- Backbone of a car's wiper linkage: it joins two spindle housings and carries the motor's bracket.
- Datum: x runs along the middle of the backbone.
- The bracket is welded on between x = 84 and 230 mm and needs a straight, round 20 mm seat there, centred on the x axis.
- Driver's housing: its spigot enters at (−75, 5, 37), heading (0.895, −0.06, −0.44).
- Passenger's housing: its spigot enters at (400, 17, 81), heading (−0.87, −0.10, −0.48).
- Both spigots are aluminium, 16.7 mm across and 35 mm long, plus a pointed nose of up to 6 mm. Two opposite faces, parallel to the plane through the x axis and the spigot, have a recess 10.8 mm wide and 2.85 mm deep, from 5.9 to 28.9 mm past the entry.
- Worst load: a rod pulls with 1500 N along a line 59 mm from the x axis. The housings must neither pull out nor twist.
- Rain and road salt.
- 20,000 a year, with no large tooling.

The load bends the backbone with 1500 N × 59 mm = 88 N m. A 20 × 1.5 mm tube has a modulus of 375 mm³, so it sees 235 MPa; S355 steel yields at 355. Its 17 mm bore lets the 16.7 mm spigots slide in.

The two headings ask for bends of 26.5° and 29.5°. Both have a 60 mm radius, three diameters, so one bending tool does both and no press die is needed. The bends stay 7 mm or more clear of the bracket's seat and leave about 70 mm or more straight at each end, ample for the spigots.

Steel is hard to weld to aluminium, so each end is crimped. Over the first 30 mm the bore closes on to the spigot. On each recessed face, two long dents and a round one sink 1.6 mm into the tube and push its wall into the recess, which locks against pull and twist. Zinc plating comes after welding and before the crimp.

The part in CadQuery (millimetres):

```python
"""Frame tube."""

import math
import cadquery as cq

DRIVER = dict(corner=cq.Location((0, 0, 0)), lean=-8, bend=26.5, leg=84)
PASSENGER = dict(corner=cq.Location((253, 0, 0), (0, 0, 1), 180), lean=12, bend=29.5, leg=169)
SIDES = (DRIVER, PASSENGER)
TUBE_D, TUBE_BEND_R = 20, 60
TUBE_WALL = 1.5
BORE_R = TUBE_D / 2 - TUBE_WALL
SPIGOT_R, CRIMP_L = BORE_R - 0.15, 30  # the spigot slides in freely, then the crimp closes the bore on to it
DENT_DEEP, DENT_SPREAD, DISH_R, DISH_DEEP = 1.6, 25, 16, 0.6
DENT_WALL, SAG_AT, SAG_R, SAG_DEEP = 1.3, 18.5, 15, 0.7  # inside, where the wall also sags between the dents
LONG_DENT_AT, LONG_DENT_L, LONG_DENT_R, ROUND_DENT_AT, ROUND_DENT_R = 12.5, 8, 1.8, 25, 5
SPIGOT_L = 35
ALONG_X = cq.Plane(origin=(0, 0, 0), xDir=(0, 0, -1), normal=(1, 0, 0))


def tube_end(side):
    """An end of the tube, with x into it."""
    lean = cq.Location((0, 0, 0), (1, 0, 0), side["lean"])
    bend = cq.Location((0, 0, 0), (0, 1, 0), side["bend"])
    return side["corner"] * lean * bend * cq.Location((-side["leg"], 0, 0))


def leg_points(side):
    """The end of the tube, then the start and finish of its bend."""
    setback = TUBE_BEND_R * math.tan(math.radians(side["bend"] / 2))
    end = tube_end(side)
    places = (end, end * cq.Location((side["leg"] - setback, 0, 0)), side["corner"] * cq.Location((setback, 0, 0)))
    return [cq.Vector(*place.toTuple()[0]) for place in places]


def make_plain_tube():
    start, a, b = leg_points(DRIVER)
    finish, d, c = leg_points(PASSENGER)
    path = cq.Wire.assembleEdges([
        cq.Edge.makeLine(start, a),
        cq.Edge.makeTangentArc(a, a - start, b),
        cq.Edge.makeLine(b, c),
        cq.Edge.makeTangentArc(c, c - b, d),
        cq.Edge.makeLine(d, finish),
    ])
    section = cq.Plane(tube_end(DRIVER) * cq.Location((0, 0, 0), (0, 1, 0), 90))
    return cq.Workplane(section).circle(TUBE_D / 2).circle(BORE_R).sweep(path)


def turned(shape, angle):
    """The shape turned about the tube's axis."""
    return shape.rotate((0, 0, 0), (1, 0, 0), angle)


def dents(grow):
    """Two long dents and a round one on each face of a tube end, larger by grow."""
    floor = TUBE_D / 2 - DENT_DEEP
    r, half = LONG_DENT_R + grow, LONG_DENT_L / 2
    diagonal = r * math.sqrt(0.5)
    long_dent = (
        cq.Workplane("XY")
        .moveTo(-half - r, 0)
        .lineTo(half + r, 0)
        .threePointArc((half + diagonal, diagonal), (half, r))
        .lineTo(-half, r)
        .threePointArc((-half - diagonal, diagonal), (-half - r, 0))
        .close()
        .revolve(360, (0, 0, 0), (1, 0, 0))
        .translate((LONG_DENT_AT, floor + LONG_DENT_R, 0))
    )
    round_dent = cq.Workplane("XY", origin=(ROUND_DENT_AT, floor + ROUND_DENT_R, 0)).sphere(ROUND_DENT_R + grow)
    pattern = ((-DENT_SPREAD, long_dent), (DENT_SPREAD, long_dent), (0, round_dent))
    return [turned(dent, face + turn) for face in (0, 180) for turn, dent in pattern]


inside = cq.Workplane(ALONG_X).circle(BORE_R + TUBE_WALL / 2).extrude(SPIGOT_L)
sag = cq.Workplane("XY", origin=(SAG_AT, BORE_R - SAG_DEEP + SAG_R, 0)).sphere(SAG_R)
closed = cq.Workplane(ALONG_X).circle(BORE_R + TUBE_WALL / 2).circle(SPIGOT_R).extrude(CRIMP_L)
for bulge in (*dents(DENT_WALL), sag, turned(sag, 180)):
    closed = closed.union(inside.intersect(bulge))
dish = cq.Workplane("XY", origin=(ROUND_DENT_AT, TUBE_D / 2 - DISH_DEEP + DISH_R, 0)).sphere(DISH_R)
hollows = [*dents(0), dish, turned(dish, 180)]

tube = make_plain_tube()
for side in SIDES:
    end = tube_end(side)
    tube = tube.union(closed.val().moved(end))
    for hollow in hollows:
        tube = tube.cut(hollow.val().moved(end))

result = tube
```
